Please design the disc that turns with the shaft in a table's axis clamp. Ten of them run between eleven fixed discs, with 0.05 mm free on each side, at up to 70 rpm. Air pressure then squeezes the pack and locks the shaft.

About the shaft's axis:

- The shaft is 55 mm in diameter.
- Spacers of 90 mm outside diameter grip the disc near the shaft.
- Ten M8 screws pass through on a 73 mm circle. They use twelve places 30 degrees apart, less two opposite ones.
- The piston squeezes a band from 116 to 132 mm. Outside 132 mm the fixed discs have straps that must not be rubbed.

The band of the disc nearest the piston moves 0.95 mm along the axis and must return by itself. Rotational play is not allowed. At 700 Nm on 20 faces, each disc carries 70 Nm. The pack is wet with oil. Quantity: 6,000 a year.

The friction band has to follow the piston, yet stay tied to the shaft without play. So the disc is bolted solid at its middle, and slits turn the zone between hub and band into straps that give along the axis only.

There are four slits at radius 46 mm and four at 57 mm, staggered by 45 degrees. They leave eight straps, 10 mm wide and about 34 mm long. Torque crosses the inner row through four bridges 6 mm wide, at a mean shear of 70 / 0.046 / (4 × 6 × 0.4) = 159 MPa, which suits spring steel.

The inner slits begin 0.5 mm outside the spacers, so nothing clamps the straps. The disc ends at 132 mm, short of the fixed discs' straps.

All twelve places have a 9 mm hole, so the disc fits in any of twelve positions. It is laser-cut from hardened 0.4 mm strip, thin enough to flex.

CAD program (CadQuery, mm):

```python
"""Turning disc."""

from math import cos, degrees, radians, sin
import cadquery as cq

CLEAR = {5: 5.5, 6: 6.6, 8: 9, 10: 11}
WHEEL_BORE = 55.5
DISC_T = 0.4
DISC_D = 132
SLIT_W = 1
BRIDGE_W = 6
TURNING_SLITS = (4, 46, 57)


def polar(r, angle):
    return r * cos(radians(angle)), r * sin(radians(angle))


def circle_of(d, count, start=0):
    return [polar(d / 2, start + 360 * i / count) for i in range(count)]


WHEEL_HOLES = circle_of(73, 12)
bore = WHEEL_BORE
d = DISC_D
thickness = DISC_T
holes = WHEEL_HOLES
screw = 8
slits = TURNING_SLITS

count, *rows = slits
flat = (
    cq.Workplane("XY")
    .circle(d / 2)
    .circle(bore / 2)
    .pushPoints(holes)
    .circle(CLEAR[screw] / 2)
    .extrude(thickness)
)

for row, r in enumerate(rows):
    half = 180 / count - degrees((BRIDGE_W + SLIT_W) / 2 / r)
    inner, outer = r - SLIT_W / 2, r + SLIT_W / 2
    slit = (
        cq.Workplane("XY")
        .moveTo(*polar(inner, -half))
        .threePointArc((inner, 0), polar(inner, half))
        .tangentArcPoint(polar(outer, half), relative=False)
        .threePointArc((outer, 0), polar(outer, -half))
        .tangentArcPoint(polar(inner, -half), relative=False)
        .close()
        .extrude(thickness)
    )
    for i in range(count):
        angle = 180 * row / count + 360 * i / count
        flat = flat.cut(slit.rotate((0, 0, 0), (0, 0, 1), angle))

result = flat
```
